- A fuse tube folds by 40 degrees on its hinge casting when the fuse blows. This pin is the axis of that fold, and is never taken out.
- Start from the outer face of the near ear. The tube's steel ferrule has two ears, 2 mm thick: the near one from 0 to 2 mm with an 8 mm hole, the far one from 23 to 25 mm with a 6 mm hole.
- Between them turns a brass lug, 20 mm thick, with an 8 mm bore. It must stay free, so the ears may not be drawn together. They may not spread either.
- When the falling tube is stopped, up to 140 N·m passes through the pin and a seat about 30 mm away from it.
- The joint passes between cheeks 54 mm apart.
- It stands in rain and frost for years, then has to turn at once.
- 3,000 are needed a year.

The joint must be permanent and yet stay loose, which a plain rivet can't promise: setting it would squeeze the ears on the lug. So this rivet has a shoulder. It is turned from stainless 304 bar, because a rusted pin could stop the fold.

The shoulder is 7.9 mm across, 0.1 mm under the lug's bore, and 23 mm long. It passes through the near ear and ends against the inner face of the far one. However hard the rivet is set, the ears stay 21 mm apart, and the 20 mm lug keeps 1 mm of play.

Beyond the shoulder a thinner shank fills the 6 mm hole and is upset into a head of 10 mm. With the turned head of 12 mm at the other end, it keeps the ears from spreading. Both heads are 3 mm high and domed.

The drop brings about 140 N·m / 0.03 m = 4.7 kN. Half of it shears the 6 mm end: 2,350 N / 28.3 mm² = 83 MPa.

CAD program (FreeCAD, mm):

```python
"""Pivot pin. A shoulder rivet. Its shank swells into the far ear and is upset into a second head."""

import FreeCAD as App
import Part
from FreeCAD import Vector

BAND_T = 2
PIVOT_D = 8
EAR_W = 25
PIN_HEAD, SET_HEAD, PIN_HEAD_T, PIN_DOME = 12, 10, 3, 2
PIN_D, PIN_LENGTH, SHANK_HOLE = PIVOT_D - 0.1, EAR_W - BAND_T, 6  # the rivet's shoulder keeps the ears off the lug
SHANK_D, SHANK_TO = SHANK_HOLE - 0.1, EAR_W + 8  # before it is riveted
riveted = True


def edges_at(shape, z):
    return [e for e in shape.Edges if abs(e.CenterOfMass.z - z) < 0.01]


head = Part.makeCylinder(PIN_HEAD / 2, PIN_HEAD_T, Vector(0, 0, -PIN_HEAD_T))
head = head.makeFillet(PIN_DOME, edges_at(head, -PIN_HEAD_T))
shoulder = Part.makeCylinder(PIN_D / 2, PIN_LENGTH)
if riveted:
    shank = Part.makeCylinder(SHANK_HOLE / 2, EAR_W)
    set_head = Part.makeCylinder(SET_HEAD / 2, PIN_HEAD_T, Vector(0, 0, EAR_W))
    set_head = set_head.makeFillet(PIN_DOME, edges_at(set_head, EAR_W + PIN_HEAD_T))
    pin = head.multiFuse([shoulder, shank, set_head])
else:
    shank = Part.makeCylinder(SHANK_D / 2, SHANK_TO)
    shank = shank.makeChamfer(0.5, edges_at(shank, SHANK_TO))
    pin = head.multiFuse([shoulder, shank])

result = pin.removeSplitter()
Part.show(result)
```
